Where a robot's energy chain starts, its fixed end bracket needs a firm shelf on the side of a flat-faced steel column. Take the datum on the column's face, at the shelf's upper surface, with x straight out and y sideways as seen from above. The bracket sits on top; its two M6 threads face down at (68.8, 9.5) and (103.4, −10.5) mm, and M6 x 16 screws come from below. Chain, cable and their jerks load it with about 150 N downward. Spatter falls on it; 1,500 a year.

A flat plate welded to the column by its rear edge does the whole job, so nothing has to be bent. It is laser-cut from 6.35 mm S235, 60 mm wide and 120 long. That puts 16.6 mm of plate beyond the outer screw, and the two free corners are rounded to 10 mm.

At the weld, 150 N on a mean lever of 86 mm bends a section of 60 × 6.35² / 6 = 403 mm³, which gives 32 MPa. A gusset isn't needed.

Both holes are plain, 6.6 mm wide, and cut by the laser with the outline. The plate is thick enough for about six turns of M6, but two threads in line can't draw the parts together. Even if the bracket is held down while its screws are driven, in a tapped plate they tighten against the plate alone, a gap of up to one pitch, 1 mm, can stay under the bracket, and the chain's jerks can work it loose. Through plain holes the M6 x 16 screws clamp the bracket, with 9.6 mm of their length in its threads.

The part in CadQuery (millimetres):

```python
"""Chain anchor.

x and y are the brief's; z = 0 is the plate's underside, so the brief's datum, at the upper surface, lies at z = 6.35.
"""

from math import cos, radians, sin
import cadquery as cq


def polar(r, angle, at=(0, 0)):
    return at[0] + r * cos(radians(angle)), at[1] + r * sin(radians(angle))


CLEAR = {3: 3.4, 4: 4.5, 5: 5.5, 6: 6.6, 8: 9, 10: 11, 12: 13.5, 16: 18}
PEDESTAL_W = 460
PEDESTAL_WALL = 6.35
CHAIN_LINKS, CHAIN_STEP, CHAIN_BEND_AT = (8, 5, 9), 11, 62  # links in lower run, bend and upper run; degrees a link, and where the bend begins
CHAIN_ENDS = [CHAIN_BEND_AT + CHAIN_STEP * links for links in CHAIN_LINKS[::2]]
CHAIN_SCREWS = [(345, 0), (385, 0)]
REST_W = 60
FOOT_REST_L = 120
REST_Y = 182
REST_HOLES = [(-x - PEDESTAL_W / 2, REST_Y - y) for x, y in (polar(r, CHAIN_ENDS[0]) for r, _ in CHAIN_SCREWS)]

result = (
    cq.Workplane("XY")
    .box(FOOT_REST_L, REST_W, PEDESTAL_WALL, centered=(False, True, False))
    .edges("|Z and >X")
    .fillet(10)
    .faces(">Z")
    .workplane(origin=(0, 0, PEDESTAL_WALL))
    .pushPoints(REST_HOLES)
    .hole(CLEAR[6])  # plain: the threads are in the bracket
)
```
